Where a fan's 6 mm motor shaft enters the chamber of a CO2 incubator, a holder must join a bought lip seal, 6 × 10 × 4 mm, gas-tight to the wall, although the shaft may stand 1.5 mm off the centre of the wall's hole. The stainless wall is 0.8 mm thick with a 20 mm hole, and the holder is fitted from the chamber side; measured from the wall's chamber face, fan vanes pass 3 mm in front from a radius of 16 mm outward, and behind the wall a 20 mm bore in foam begins at 11 mm. It works in air at 37 °C, 5 % CO2 and 95 % humidity, is wiped with ethanol, and 3,000 are needed a year.

The seal has to follow the shaft, not the hole, so wall grip and seal seat are joined by a thin cone. Silicone suits this: it stays soft, and warm moist air and ethanol don't harm it. One moulding does all three jobs.

At the wall, a groove of 20.2 mm diameter fills the 20 mm hole, between a 25 mm flange in the chamber and a 21.6 mm lip behind. The lip tapers to the rear, so it snaps through from the chamber side. The flange is 1.5 mm thick and lies inside the ring swept by the vanes.

The cone is about 1 mm thick and 7.5 mm long, and bends sideways when the shaft is off centre. Its narrow end carries a socket of 9.4 mm bore that squeezes the 10 mm seal by 0.3 mm a side. A 1 mm floor with an 8 mm hole backs the seal and clears the shaft.

The socket is 13 mm across. In the foam's 20 mm bore it keeps 2 mm of room even at 1.5 mm offset.

CAD program (OpenSCAD, mm):

```openscad
// Seal boot.

$fn = 96;

S = 0.8;
BOOT_HOLE = 20;

// A piece revolved about z from (radius, z) points.
module turned(profile) {
    rotate_extrude()
        polygon(profile);
}

BOOT_R = BOOT_HOLE / 2;
SEAL_Z = -14;
BOOT_ROOM = [
    [4, SEAL_Z - 1],
    [4, SEAL_Z],
    [4.7, SEAL_Z],
    [4.7, SEAL_Z + 4],
    [5.5, SEAL_Z + 4],
    [BOOT_R - 1.4, -2.5],
    [BOOT_R - 1.4, 1.5]
];

r = BOOT_R;

turned(concat(BOOT_ROOM, [
    [r + 2.5, 1.5],
    [r + 2.5, 0],
    [r + 0.1, 0],
    [r + 0.1, -S],
    [r + 0.8, -S],
    [r - 0.3, -2.5],
    [6.6, SEAL_Z + 4],
    [6.5, SEAL_Z - 1]
]));
```
